Two 21700 cells stand end to end in a battery pack, and this part connects the plus of one to the minus of the next. The rim round the plus is the can, which is at minus: a fibre ring, 20.5 mm across and 0.25 mm thick, is stuck over it before the part is welded on, or the part would short the cell. The cells are up to 21.7 mm across, and the case allows up to 1.6 mm between their ends. The case's bore has a way on one side, in which a part up to 7 mm wide may stand 10.9 mm out, measured squarely from the cells' axis. It carries 10 A for most of a flight and 60 A at peak. A balance lead, 0.9 mm thick, is soldered to it beside the gap between the cells, where the way has room for the lead too. The welder reaches cell ends only from above, so both joints have to be made while the cells stand side by side, and the cells are then swung into line. They are bedded in the case, so no force passes through here. We need 600 a year.

The joint has to be long when it is welded and short when it is fitted, so the tab is a strip folded back on itself. Each leg is 13.7 mm long and reaches 3 mm past the cell's axis, which leaves copper on both sides of the welds. The fold lies 10.7 mm from the axis. Spread open, the strip therefore spans two cells of 21.7 mm side by side. Closed, it takes 1.5 mm between them. Only then is the balance lead soldered on, to the fold's outer face: solder there would stiffen the bends, and between the legs there is just 0.9 mm.

The strip is copper, 7 mm wide and 0.3 mm thick. Over some 22 mm between the welds it has about 0.18 milliohm, so it gives off 0.65 W at 60 A and 0.02 W at 10 A. It is laser-cut and folded over a mandrel at 0.3 mm inner radius, and it opens and closes along the same lines.

CAD program (build123d, mm):

```python
"""Series tab. The origin lies on the fold's outer face; the cells' axis runs along z at x = -10.7."""

from build123d import *

SUB = Mode.SUBTRACT
TAB_T = 0.3
TAB_W = 7
TAB_PAST = 3
TAB_FOLD = 1.5
TAB_R = 0.3
FOLD_REACH = 10.7                                                               # from the cell's axis: spread, the tab spans two cells of 21.7 side by side
TAB_LEG = FOLD_REACH + TAB_PAST

# a strip welded to two cells and folded between them, with the fold on +x
with BuildPart() as part:
    with BuildSketch(Plane.XZ) as sketch:
        Rectangle(TAB_LEG, TAB_FOLD, align=(Align.MAX, Align.MIN))
        fillet(sketch.vertices().group_by(Axis.X)[-1], TAB_R + TAB_T)
        with Locations((-TAB_T, TAB_T)):
            Rectangle(TAB_LEG, TAB_FOLD - 2 * TAB_T, align=(Align.MAX, Align.MIN), mode=SUB)
        fillet([v for v in sketch.vertices() if abs(v.X + TAB_T) < 0.01], TAB_R)
    extrude(amount=TAB_W / 2, both=True)

result = part.part
```
